- Protects a corner of a mobile robot's base when it scrapes a door frame.
- Base: a steel plate 20 thick, with a square corner of 4 mm radius. Its straight edges run at least 112 from the corner.
- M5 threads, 9 deep, at half thickness: 35 and 96 from the corner on each edge.
- A rubber safety edge above stands 8 proud of the plate on one side and 12 on the other. The guard and its screws must stay behind it, also while it is pressed in: it trips at 2 mm, and the robot, which creeps at 0.1 m/s wherever its lidar does not lead, stops 7 mm later.
- The robot weighs 670 kg full and moves at up to 0.5 m/s, so a hit can bring 84 J.
- Hands and shins pass close by.
- 800 a year, for all four corners.

The plate behind can take the blow; the guard is there to be scraped and replaced. It is a strip of S235, 3 mm thick and 20 high like the plate's edge, bent once to an angle with legs of 112.

Its inner radius is 4, the same as the plate's corner. The guard therefore lies against solid steel all along, and a hit passes into the plate rather than bending the strip.

Its four holes are countersunk for flat M5 x 10 screws, so it stands 3 mm proud, behind the 8 mm of the safety edge, which touches first. The heads are 3.1 deep; the last 0.1 mm goes into the chamfer of the plate's threads. Button heads would stand 5.75 proud, and a trapped shin would meet them after 2.25 mm on one side and 6.25 on the other, while the robot stands only after 2 + 7 = 9 mm.

Flat heads alone don't make that safe. With the safety edge at 8 and 12, the shin meets the guard after 8 - 3 = 5 mm on one side, 4 too soon, and after 12 - 3 = 9 on the other, with nothing to spare. No guard can cure this, as even the bare plate is met after 8. The safety edge's designer is therefore asked to let it stand 13 proud on both sides: 13 - 3 = 10 mm. The robot grows by 10 mm one way and 2 the other. Until the edge has that size, the need is missed. Two screws on each leg keep the ends from lifting when something catches them.

The hole pattern is symmetrical about the corner, so one part fits all four. At 800 a year laser cutting, countersinking and one bend are cheap enough without a die. Tumbling breaks all the edges at once.

The part in FreeCAD (millimetres):

```python
"""Corner guard."""

import math

import FreeCAD as App
import Part
from FreeCAD import Vector

CLEAR = {2.5: 2.9, 3: 3.4, 4: 4.5, 5: 5.5, 6: 6.6, 8: 9, 10: 11}
SUNK_HEAD = 2.24  # a flat head's diameter, times the thread
X, Y, Z = Vector(1, 0, 0), Vector(0, 1, 0), Vector(0, 0, 1)
PAD_T = 20  # thickness of the base plate behind the guard
GUARD_T, GUARD_LEG, GUARD_H, GUARD_SCREWS = 3, 112, 24, (35, 96)


def holes(shape, places, d, depth):
    return shape.cut([Part.makeCylinder(d / 2, depth, point, -out) for point, out in places])


def countersunk(shape, places, m, depth):
    shape = holes(shape, places, CLEAR[m], depth)
    sink = (SUNK_HEAD * m - CLEAR[m]) / 2
    return shape.cut([Part.makeCone(SUNK_HEAD * m / 2, CLEAR[m] / 2, sink, point, -out) for point, out in places])


def bent(z, leg, t, length, r):
    """Sheet of thickness t, bent along a path and extruded."""

    def corner(radius):
        """Start, middle and end of an arc about the centre of the bend."""
        d = radius * math.sqrt(0.5)
        return Vector(-r, radius - r, z), Vector(d - r, d - r, z), Vector(radius - r, -r, z)

    a, b, c = corner(r)
    d, e, f = corner(r + t)
    near_start, near_end = Vector(-leg, 0, z), Vector(0, -leg, z)
    far_start, far_end = Vector(-leg, t, z), Vector(t, -leg, z)
    outline = Part.Wire([
        Part.LineSegment(near_start, a).toShape(),
        Part.Arc(a, b, c).toShape(),
        Part.LineSegment(c, near_end).toShape(),
        Part.LineSegment(near_end, far_end).toShape(),
        Part.LineSegment(far_end, f).toShape(),
        Part.Arc(f, e, d).toShape(),
        Part.LineSegment(d, far_start).toShape(),
        Part.LineSegment(far_start, near_start).toShape(),
    ])
    return Part.Face(outline).extrude(Z * length)


def guard_screws(proud=0):
    return [(Vector(proud, -s, 0), X) for s in GUARD_SCREWS] + [(Vector(-s, proud, 0), Y) for s in GUARD_SCREWS]


guard = bent(PAD_T / 2 - GUARD_H + 4, GUARD_LEG, GUARD_T, GUARD_H - 4, 4)
guard = countersunk(guard, guard_screws(GUARD_T), 5, GUARD_T)  # no head stands proud of the strip

result = guard
Part.show(result)
```
